A compression spring that tightens a sealing belt needs a fixed abutment under a 6 mm steel plate. There are two per machine, so 3,000 a year.

Datum: the plate's underside, at the spring's fixed end, on the spring's centreline; +x points along the spring toward the part it pushes. The spring is 13 mm across, and its centre lies 17 mm below the plate. It pushes with 50 N in use and 63 N during a belt change, and must not slip off sideways. One M5 screw comes down through the plate at x -9 and reaches 6 mm below it.

A steel wall runs alongside, 8.9 mm from the centreline. A block at up to 300 °C lies beneath, its top 27 mm below the plate. The spring's sliding partner comes no nearer than x +20.

This is a block with two holes, and the room round it sets most of its size. I saw it from 6061 flat bar, then drill and tap it; nothing needs milling.

It is 16 wide, which leaves 0.9 mm to the wall, and 25 high, 2 mm above the hot block. A pocket 13.5 across and 4 deep keeps the spring from slipping off. Its thinnest wall is 1.25 mm, which is enough because the spring bears on the floor and not on the wall.

The block is 20 long, from x +4 to -16. The spring tips it about its rear top edge: 63 x 17 = 1,071 Nmm. With the screw 7 mm from that edge, the screw holds 153 N, little for an M5. The thread is 10 deep, and at x -9 it stays clear of the pocket's drill point.

The part in CadQuery (millimetres):

```python
"""Spring stop.

The origin is on the plate's underside at the block's front face, 4 mm toward +x from the brief's datum:
the brief's x -9 is x -13 here.
"""

import cadquery as cq

SPRING_D = 13
SPRING_Z = -17
STOP_SEAT = 4
STOP_L, STOP_W, STOP_H, STOP_SCREW = 20, 16, 25, 13


def turned(*profile):
    """A solid of revolution about z from (diameter, z) corners."""
    return (
        cq.Workplane("XZ")
        .polyline([(d / 2, z) for d, z in profile])
        .close()
        .revolve(360, (0, 0, 0), (0, 1, 0))
    )


def blind(d, depth):
    """A drilled hole below z = 0, with the drill's point."""
    return turned((0, 0), (d, 0), (d, -depth), (0, -depth - 0.3 * d))


PITCH = {3: 0.5, 4: 0.7, 5: 0.8, 6: 1, 8: 1.25}


def tapped(d, depth):
    """A blind thread below z = 0, drilled three pitches deeper."""
    core, floor = d - PITCH[d], depth + 3 * PITCH[d]
    return turned((0, 0), (d, 0), (d, -depth), (core, -depth), (core, -floor), (0, -floor - 0.3 * core))


spring_seat = (
    blind(SPRING_D + 0.5, STOP_SEAT)
    .rotate((0, 0, 0), (0, 1, 0), 90)
    .translate((0, 0, SPRING_Z))
)

stop = (
    cq.Workplane("XY")
    .box(STOP_L, STOP_W, STOP_H, centered=(False, True, False))
    .translate((-STOP_L, 0, -STOP_H))
    .cut(tapped(5, 10).translate((-STOP_SCREW, 0, 0)))
    .cut(spring_seat)
)

result = stop
```
